Design the front half of the closed body of a 166 mm wind-up doll, 50,000 a year, for tools without slides. It meets the back half at y = 0 (front negative, z up from the table), where four 1.2 mm pins, 1.8 mm long, arrive at x ±14.2, z 58.5 and 92.5. Inside is a glued motor: its front plate is 24 mm wide, z 52.5 to 99.7, face at y = -7.5, and winding twists it with up to 1 N m, once the spring is wound solid. Both halves trap 5.6 mm arm spigots at z 106 (root faces at x ±18, 7.6 mm flanges from ±14.6 inward), an 11 mm neck (12.8 mm flange, z 112.6 to 113.7) and hexagonal leg pegs, 8.2 mm over corners, at x ±8.5, with flanges from z 34.9. A 2 mm stud enters the chest at z 97 and ends at y = -8.2. Rubber cord between the shoulders must stay off the gears. Skirt and bodice leave 34.2 by 27.2 mm at the waist.

The halves are cemented and the tool opens straight, so I mould a 1.2 mm HIPS shell with everything drawn along y. The body is 34 mm wide and this half 13.5 mm deep, inside the waist.

Two 1 mm ribs at z 58.5 and 92.5 stop at y = -7.6, which leaves 0.1 mm for glue before the plate, so the motor can't hold the halves apart. Lugs on the same levels stand 0.07 mm off the plate's edges. They take the winding twist as 1000 / 34 = 29 N, shared with the back half, and also hold the pin sockets.

Arms, neck and legs lie in half-seats open at the parting. The hexagons' corners sit on that plane, so nothing is undercut. The hip floor is 1.8 mm thick, under the legs' flanges. A rib just above the motor keeps the rubber out of the train. The stud gets a 4 mm boss with a 1.97 mm hole, slightly tight on its shank.

CAD program (CadQuery, mm):

```python
"""Torso front."""

import math
import cadquery as cq

WALL = 1.2
DRAFT = 1.0
SEAT_PLAY, SHOULDER_PLAY = 0.05, 0.12    # a side, in cemented seats and round the arms' spigots
PIN_D, PIN_LENGTH = 1.2, 1.8    # pins that line up two half shells
RIB = 1
TORSO = [(33, 0, 15.5, 11, 2.6), (38, 0, 16.6, 12.7, 2.6), (46, 0, 17, 13.5, 2.6), (97, 0, 17, 13.5, 2.6), (104, 0, 16.8, 12.6, 2.6),
         (108, 0, 16.2, 11.3, 2.6), (111, 0, 14, 9.5, 2.4), (113, 0, 10.5, 8, 2.2), (115, 0, 7.2, 7, 2)]
HIP_Z, COLLAR_Z = TORSO[0][0], TORSO[-1][0]
SHOULDER_X, SHOULDER_Z, SHOULDER_R = 18, 106, 5
SEAT_RIBS_Z, LUG_WIDTH, PIN_X = (58.5, 92.5), 2.8, 14.2
HIP_FLOOR, BOND_GAP = 1.8, 0.1    # the gap before the front plate lets the halves close
MOTOR_ROOM = 0.4    # over the plates, so that the motor drops in between the ledges and the upper rib
NECK_R = 5.5
NECK_FLANGE_R, NECK_FLANGE_Z = 6.4, (112.6, 113.7)    # trapped between the torso's collar and a rib
NECK_RIB_FROM = 1.8                                   # the rib stops short of the parting, clear of the stubs of the head's gates
SPIGOT_R = 2.8
SPIGOT_LENGTH = 3.4
SPIGOT_FLANGE_R = 3.8
SHOULDER_FLOAT = 0.2
HIP_X = 8.5
PEG_R = 4.1
PEG_TOP = HIP_Z + HIP_FLOOR + 0.1
PLATE = 0.5
PLATE_Y = 7
PLATE_HALF = 12
PLATE_TOP = 99.7
CLOTH = 0.5
SHAWL_Y = 14.1
STUD_Z = 97
STUD_SHANK_D, STUD_SHANK, STUD_GRIP, STUD_BOSS_R = 2, 6.4, 0.03, 2    # its knurled shank pins the shawl and the bodice to a boss in the chest


def even(rows, count, span=None):
    """Rows at even steps on curves through the given ones that never overshoot. Steps are measured in the first span columns."""
    steps = [math.dist(a[:span], b[:span]) for a, b in zip(rows, rows[1:])]
    rates = [[(v - u) / h for u, v in zip(a, b)] for a, b, h in zip(rows, rows[1:], steps)]
    slopes = [rates[0], *([2 * p * q / (p + q) if p * q > 0 else 0 for p, q in zip(a, b)] for a, b in zip(rates, rates[1:])), rates[-1]]
    out = []
    for i in range(count):
        s, k = i * sum(steps) / (count - 1), 0
        while k < len(steps) - 1 and s > steps[k]:
            s, k = s - steps[k], k + 1
        t, h = s / steps[k], steps[k]
        out.append(tuple((1 + 2 * t) * (1 - t) ** 2 * a + t * (1 - t) ** 2 * h * p + t * t * (3 - 2 * t) * b + t * t * (t - 1) * h * q
                         for a, b, p, q in zip(rows[k], rows[k + 1], slopes[k], slopes[k + 1])))
    return out


def row_at(table, z):
    """The row at height z."""
    k = min(max(sum(row[0] < z for row in table), 1), len(table) - 1)
    t = (z - table[k - 1][0]) / (table[k][0] - table[k - 1][0])
    return tuple(u + t * (v - u) for u, v in zip(table[k - 1], table[k]))


def oval(a, b, n, degrees):
    """A point of an oval of fullness n (2 is an ellipse)."""
    c, s = math.cos(math.radians(degrees)), math.sin(math.radians(degrees))
    r = (abs(c) ** n + abs(s) ** n) ** (-1 / n)
    return a * r * c, b * r * s


def inset(rows, wall):
    """Rows (z, x, half width, half depth, ...) that lie a wall further in."""
    out = []
    for k, (z, x, a, b, *rest) in enumerate(rows):
        p, q = rows[max(k - 1, 0)], rows[min(k + 1, len(rows) - 1)]
        da, db = ((q[i] - p[i]) / (q[0] - p[0]) for i in (2, 3))
        dz = wall * math.sin((math.atan(da) + math.atan(db)) / 2)
        out.append((z + dz, x, a + da * dz - wall * math.hypot(1, da), b + db * dz - wall * math.hypot(1, db), *rest))
    return out


def half_body(rows, past, points=16):
    """The front half of a body along z, with draft toward the front. It runs past the parting plane y = 0."""
    lean, wires = math.tan(math.radians(DRAFT)), []
    for k, (z, x, a, b, n) in enumerate(rows):
        ring = []
        for i in range(points + 1):
            u, v = oval(a, b + past, n, 180 * i / points)
            u *= 1 - lean * v / (a + b) * 2
            v -= past
            ring.append(cq.Vector(x + u, -v, z + lean * v * (1 - 2 * k / (len(rows) - 1))))
        wires.append(cq.Wire.assembleEdges([
            cq.Edge.makeSpline(ring, parameters=list(range(points + 1))),
            cq.Edge.makeLine(ring[-1], ring[0]),
        ]))
    return cq.Workplane(obj=cq.Solid.makeLoft(wires))


def room_rows(rows, wall, count, low, high):
    """Rows of the room inside a shell, from low to high."""
    inner = inset(even(rows, 60, 4), wall)
    inner = [r for k, r in enumerate(inner) if all(r[0] > p[0] + 0.02 for p in inner[:k])]
    table = even(inner, 400, 1)
    return even([row_at(table, low), *(r for r in inner if low + 0.3 < r[0] < high - 0.1), row_at(table, high)], count, 4)


def drafted_block(x, z, start, depth=16):
    """A rib or lug that covers the spans x and z at the distance start from the parting, and thickens toward the shell."""
    width, height = abs(x[1] - x[0]), z[1] - z[0]
    grow = 2 * depth * math.tan(math.radians(0.6))
    return (
        cq.Workplane("XZ", origin=((x[0] + x[1]) / 2, -start, (z[0] + z[1]) / 2))
        .rect(width, height)
        .workplane(offset=depth)
        .rect(width + grow, height + grow)
        .loft(ruled=True)
    )


seat = PLATE_Y + PLATE + BOND_GAP
bearing, stud_end = SHOULDER_X - SPIGOT_LENGTH + SHOULDER_FLOAT - 0.05, STUD_SHANK - SHAWL_Y - CLOTH
front = cq.Vector(0, -1, 0)
shoulder = cq.Workplane("YZ", origin=(0, 0, SHOULDER_Z))

# keeps the elastic out of the gears
fittings = drafted_block((-18, 18), (PLATE_TOP + MOTOR_ROOM, PLATE_TOP + MOTOR_ROOM + RIB), 0.2)
for z in SEAT_RIBS_Z:    # ribs that the motor's plates are glued to, lugs that hold them sideways
    fittings = fittings.union(drafted_block((-18, 18), (z - RIB / 2, z + RIB / 2), seat))
    for s in (1, -1):
        fittings = fittings.union(drafted_block((s * (PLATE_HALF + 0.15), s * 18), (z - LUG_WIDTH / 2, z + LUG_WIDTH / 2), 0))
# the neck stands on it
fittings = fittings.union(drafted_block((-18, 18), (NECK_FLANGE_Z[0] - 0.1 - RIB, NECK_FLANGE_Z[0] - 0.1), NECK_RIB_FROM))
for s in (1, -1):    # the arms' flanges bear on these
    fittings = fittings.union(drafted_block((s * bearing, s * 20), (SHOULDER_Z - SHOULDER_R + 0.4, SHOULDER_Z + SHOULDER_R), 0))
# boss for the stud
fittings = fittings.union(
    cq.Workplane(obj=cq.Solid.makeCone(STUD_BOSS_R, STUD_BOSS_R + 0.1, stud_end + 15, cq.Vector(0, stud_end, STUD_Z), front))
)

room = half_body(room_rows(TORSO, WALL, 30, HIP_Z + HIP_FLOOR, COLLAR_Z - WALL), 1).cut(fittings)

half = (
    half_body(even(TORSO, 36, 4), 0.5)
    .union(shoulder.circle(SHOULDER_R).extrude(SHOULDER_X, both=True))
    .cut(room)
    .cut(cq.Workplane().box(60, 20, 200, centered=(True, False, False)))
    .cut(shoulder.circle(SPIGOT_R + SHOULDER_PLAY).extrude(20, both=True))
    .cut(shoulder.circle(SPIGOT_FLANGE_R + 0.25).extrude(bearing + 0.05, both=True))
)

# the hexagons that key the legs in the torso. Their corners lie on the parting
half = half.cut(
    cq.Workplane(origin=(0, 0, HIP_Z - 1))
    .pushPoints([(HIP_X, 0), (-HIP_X, 0)])
    .polygon(6, 2 * (PEG_R + SEAT_PLAY / math.cos(math.radians(30))))
    .extrude(PEG_TOP + 0.5 - (HIP_Z - 1))
)

# neck
half = half.cut(
    cq.Workplane(origin=(0, 0, NECK_FLANGE_Z[1] - 0.5))
    .circle(NECK_R + SEAT_PLAY + 0.03)
    .extrude(COLLAR_Z + 1 - (NECK_FLANGE_Z[1] - 0.5))
).cut(
    cq.Workplane(origin=(0, 0, NECK_FLANGE_Z[0]))
    .circle(NECK_FLANGE_R + 2 * SEAT_PLAY)
    .extrude(NECK_FLANGE_Z[1] + SEAT_PLAY - NECK_FLANGE_Z[0])
)

# stud
half = half.cut(
    cq.Workplane("XZ", origin=(0, stud_end + 1, STUD_Z))
    .circle((STUD_SHANK_D - STUD_GRIP) / 2)
    .extrude(stud_end + 1 + 15)
)

# sockets for the back half's pins
for z in SEAT_RIBS_Z:
    for s in (1, -1):
        half = half.cut(
            cq.Workplane(obj=cq.Solid.makeCone(PIN_D / 2 + 0.06, PIN_D / 2, PIN_LENGTH + 0.8, cq.Vector(s * PIN_X, 0.5, z), front))
        )

result = half
```
